Background: in a robot's forearm, a servo turns the wrist shaft beside it through a pair of gears. You design the servo's gear. Heights are along the axis, from a plane 0.5 mm clear of the servo's face.
- Servo output: 25-tooth spline, 5.9 mm in diameter, from -0.5 to 3.3 mm, with an M3 thread in its centre.
- Mating gear: 20 teeth, module 1, 20° pressure angle, 7 mm wide, from 15.4 to 22.4 mm. The axes are 20 mm apart.
- Beyond the mesh, a plain plastic bush of 8 mm bore stands in line, from 22.9 to 28.4 mm. Its 10 mm hole runs on behind it, to 32.9 mm.
- Torque: 1 N m in normal use, 2.5 N m at the servo's limit, in both directions.
- The servo's own bearing should be spared the side load.
- Dry, indoors, with no regular greasing. Number needed: four a year.

Twenty millimetres between axes and a 20-tooth module 1 mate leave 20 teeth here too, 22 mm over the tips. At 2.5 N m the teeth carry 2.5 / 0.010 = 250 N. Over a 7 mm face that is about 250 / (7 × 1 × 0.32) = 112 MPa at the root. C45 takes it, and the teeth are hardened after hobbing against wear in a dry mesh.

The mesh sits about 19 mm beyond the servo, which would lever hard on its small bearing. So the pinion goes on into a 7.98 mm journal, 6.5 mm long, that runs the full length of the bush. Taking the seat as the pivot, the bush carries (18.9 - 3.3) / (25.65 - 3.3), or about 70%, of the load.

A 12 mm neck, 15.4 mm long, bridges the distance to the teeth. The foot is broached 3.3 mm deep for the spline, so the pinion seats on the output's end and its foot stays 0.5 mm clear of the servo. A 3.4 mm bore right through takes a long M3 screw into the servo.

The part in FreeCAD (millimetres):

```python
"""Wrist pinion."""

import math
import FreeCAD as App
import Part
from FreeCAD import Vector

Z = Vector(0, 0, 1)
EDGE = 0.4  # chamfer on turned edges
BACKLASH, SPLINE_PLAY = 0.12, 0.06
STANDARD = (40.4, 20, 54.5, 2.5, 49.5, 10, 3.4, 10, 26.7, 10.1, 13, 1.6, 5.9, 25, 3.8, 3)  # the servo's sizes; only its spline's diameter, 5.9, and teeth, 25, are used here
FINE_M = 1
PINION_TEETH = 20
WRIST_PINION = ([(12, 15.4), (FINE_M * (PINION_TEETH + 2), 7), (7.98, 6.5)], [(5.3, 3.3), (3.4, 25.6)])


def polar(r, angle):
    return Vector(r * math.cos(math.radians(angle)), r * math.sin(math.radians(angle)), 0)


def prism(points, low, high):
    """An outline in XY, drawn out between two heights."""
    face = Part.Face(Part.makePolygon(points + points[:1]))
    face.translate(Z * low)
    return face.extrude(Z * (high - low))


def spun(points):
    """An outline of (radius, z) turned about z."""
    outline = [Vector(r, 0, z) for r, z in points]
    return Part.Face(Part.makePolygon(outline + outline[:1])).revolve(Vector(0, 0, 0), Z, 360)


def contour(steps, inside=False):
    """(radius, z) along a stepped shaft or bore, with its outward edges chamfered; steps of 0.8 or less, and those inside a bore of up to 12, stay square."""
    points, z, sign = [], 0, -1 if inside else 1
    for k, (d, length) in enumerate(steps):
        for j, at, way in ((k - 1, z, 1), (k + 1, z + length, -1)):
            drop = sign * (d - steps[j][0]) / 2 * (not inside or d > 12) if 0 <= j < len(steps) else 9
            pair = [(d / 2 - sign * EDGE, at), (d / 2, at + way * EDGE)] if drop > 2 * EDGE else [(d / 2, at)]
            points += pair[::way]
        z += length
    return points


def turned(steps):
    outside, inside = steps
    return spun(contour(outside) + contour(inside, True)[::-1])


def gear_gaps(m, teeth):
    """The gaps of an involute spur gear of 20 degrees, with a tooth on +x."""
    pitch_r = m * teeth / 2
    base_r, root_r, tip_r = pitch_r * math.cos(math.radians(20)), pitch_r - 1.25 * m, pitch_r + m
    outer_r = tip_r + m

    def half(r):
        lead = math.acos(min(base_r / r, 1))
        return math.degrees((math.pi * m - 2 * BACKLASH) / 4 / pitch_r + math.tan(math.radians(20)) - math.radians(20) - math.tan(lead) + lead)

    def flank(angle, s):
        return [polar(r, angle + s * half(r)) for r in (base_r, (base_r + tip_r) / 2, tip_r)]

    gaps = []
    for k in range(teeth):
        angle, after = k * 360 / teeth, (k + 1) * 360 / teeth
        middle = (angle + after) / 2
        a0, a1 = angle + half(base_r), after - half(base_r)
        b0, b1 = angle + half(tip_r), after - half(tip_r)
        near, far = flank(angle, 1), flank(after, -1)
        edges = [
            Part.Arc(polar(root_r, a0), polar(root_r, middle), polar(root_r, a1)),
            Part.LineSegment(polar(root_r, a1), far[0]),
            Part.Arc(*far),
            Part.LineSegment(far[2], polar(outer_r, b1)),
            Part.Arc(polar(outer_r, b1), polar(outer_r, middle), polar(outer_r, b0)),
            Part.LineSegment(polar(outer_r, b0), near[2]),
            Part.Arc(*near[::-1]),
            Part.LineSegment(near[0], polar(root_r, a0)),
        ]
        gaps.append(Part.Face(Part.Wire([e.toShape() for e in edges])))
    return gaps


def cut_teeth(blank, m, teeth, z0, z1):
    # the gaps run 1 mm past both ends of the teeth, clear of the hubs
    return blank.cut([gap.translated(Z * (z0 - 1)).extrude(Z * (z1 - z0 + 2)) for gap in gear_gaps(m, teeth)])


def toothed(steps):
    """Where the widest step of a turned blank starts and ends."""
    k = steps[0].index(max(steps[0]))
    start = sum(length for _, length in steps[0][:k])
    return start, start + steps[0][k][1]


def spline_outline(servo, play=0):
    d, teeth = servo[12:14]
    return [polar((d - k % 2 * d / 10 + play) / 2, k * 180 / teeth) for k in range(2 * teeth)]


def servo_pinion(steps, m, servo):
    blank = turned(steps)
    blank.rotate(Vector(0, 0, 0), Z, 180 / PINION_TEETH)  # puts the seam in a gap, off the teeth
    pinion = cut_teeth(blank, m, PINION_TEETH, *toothed(steps))
    pinion = pinion.cut(prism(spline_outline(servo, SPLINE_PLAY), 0, steps[1][0][1]))  # the servo's 25-tooth spline
    return pinion.removeSplitter()


result = servo_pinion(WRIST_PINION, FINE_M, STANDARD)
Part.show(result)
```
